In a voltage stabilizer, each of three fuses has one tag on a 10 mm stack of conductors and the other over an insulating board. This part fills the gap under the second tag and feeds a control wire.

- Datum: the tag's M10 bolt, at the board's face. Behind it a threaded metal sleeve, 18 mm across, lies flush with the board.
- Tag: 22 mm wide, its underside 10 mm off the board.
- Board: 10 mm thick; its top edge is 18 mm above the bolt.
- A holder for the control wire's own fuse stands upright on the part. Its foot is 10 mm wide, with an M4 screw 5 mm in front of the board's face. Its body starts 7 mm behind the screw, level with the foot's underside, and must pass over the board.
- Current: the control wire's, fused at 6 A. The main cable's lug lies on the tag.
- Dusty room, warm air from a transformer.
- 900 a year.

The part has to be a hard, conducting packing piece with a small terminal on top. I saw it from 25 × 10 mm brass bar: the 10 mm thickness levels the fuse's two tags, so tightening the bolts doesn't bend them. Brass C360 saws, drills and taps cleanly, and 6 A is nothing for this section.

The M10 bolt passes through an 11 mm hole, 12.5 mm from the lower end. Tag, spacer and sleeve then form a stack of metal, and the joint's pressure doesn't rest on laminate that could creep.

The upper end stands 21.5 mm above the bolt, which makes the piece 34 mm long. The board ends at 18 mm, so the small fuse holder passes over it with 3.5 mm to spare. Its M4 thread is 8 mm deep in the middle of the end face. That leaves 3 mm of brass on either side and 8 mm between the thread's bottom and the bolt hole.

CAD program (build123d, mm):

```python
"""Fuse spacer. As thick as the lead and bar under the fuse's other tag; the fuse of a control wire is screwed on its top.
The origin lies on the M10 bolt's axis at half the thickness, 5 mm in front of the board's face; y points up."""

from build123d import *

FUSE_SPACER_TOP = 21.5
BAR_W, BAR_T, BAR_END = 25, 5, 12.5
SENSE_SCREW = 4
CLEAR = {3: 3.4, 4: 4.5, 5: 5.5, 6: 6.6, 8: 9, 10: 11, 12: 13.5}
UNDER = (Align.CENTER, Align.CENTER, Align.MAX)
CUT = Mode.SUBTRACT
FUSE_SENSE = Pos(0, FUSE_SPACER_TOP) * Rot(-90, 0, 0)

with BuildPart() as spacer:
    with Locations((0, (FUSE_SPACER_TOP - BAR_END) / 2)):
        Box(BAR_W, FUSE_SPACER_TOP + BAR_END, 2 * BAR_T)
    Hole(CLEAR[10] / 2)
    with Locations(FUSE_SENSE):
        Cylinder(SENSE_SCREW / 2, 2 * SENSE_SCREW, align=UNDER, mode=CUT)

result = spacer.part
```
